A vacuum tip floats upright in the end of a pickup arm, and this piece holds its spring down, limits the float to 2 mm and stops the tip from turning. From the tip's axis and the arm's top face: the holder has a collar 11 mm across and 4 high with a flat 4.5 behind the axis, then a 6.2 mm stem up to 11, and 5 mm above that. The spring, 7.5 mm outside, works at a length of 9 on the collar. A hose elbow sits at 18, and a sensor begins 7 mm to the left. The arm has M3 threads 12 and 22 behind the axis. In a jam the stem pushes up with 140 N. The shop needs 20 a year.

One milled aluminium hook does all three jobs. Its roof has its underside at 13 mm: that is 4 + 9 for the spring, and 2 above the stem's shoulder for the float. The roof is 3 mm thick, so the top at 16 stays under the elbow. A 5.3 mm hole passes the 5 mm stem and stops the 6.2 mm shoulder.

The leg's front face stands 4.6 behind the axis, 0.1 from the collar's flat, so the tip can turn by about 2 degrees at most. The screws alone don't set that gap: their 3.4 mm holes leave the hook 0.2 each way, and its roof meets the stem only after 0.15, enough to bind the tip or to let it turn by about 5 degrees. So the screws are tightened with a 0.1 mm shim between leg and flat and the stem centred in its hole; with the shim out, the tip must float freely.

The hook is 13 mm wide, which leaves 0.5 to the sensor. In a jam the roof bends at the leg: 140 x 4.6 / (13 x 3² / 6) = 33 MPa. Two M3 screws go down through the leg with their heads sunk 3.5 mm.

CAD program (FreeCAD, mm):

```python
"""Tip bridge."""

import FreeCAD as App
import Part
from FreeCAD import Vector


def grid(us, vs):
    return [(u, v) for u in us for v in vs]


CLEAR = {3: 3.4, 4: 4.5, 5: 5.5, 6: 6.6, 8: 9}  # ISO 273 medium
SINK = {3: 6.2, 4: 7.8, 5: 9.2, 6: 10.8, 8: 14}  # counterbores
CENTRE = [(0, 0)]
BRIDGE_HOLES, BRIDGE_GAP, BRIDGE_H = grid([0], (12, 22)), 13, 16


def about(size, middle=0):
    return (middle - size / 2, middle + size / 2)


def block(xs, ys, zs):
    return Part.makeBox(xs[1] - xs[0], ys[1] - ys[0], zs[1] - zs[0], Vector(xs[0], ys[0], zs[0]))


def drill(shape, points, level, d, depth):
    for x, y in points:
        shape = shape.cut(Part.makeCylinder(d / 2, depth, Vector(x, y, level - depth)))
    return shape


def counterbore(shape, points, level, m, sink, depth):
    shape = drill(shape, points, level, CLEAR[m], depth)
    return drill(shape, points, level, SINK[m], sink)


part = block(about(13), (-7, 27), (0, BRIDGE_H))
part = part.cut(block(about(13), (-7, 4.6), (0, BRIDGE_GAP)))  # this face keeps the holder from turning
part = drill(part, CENTRE, BRIDGE_H, 5.3, BRIDGE_H)
part = counterbore(part, BRIDGE_HOLES, BRIDGE_H, 3, 3.5, BRIDGE_H)

result = part.removeSplitter()
Part.show(result)
```
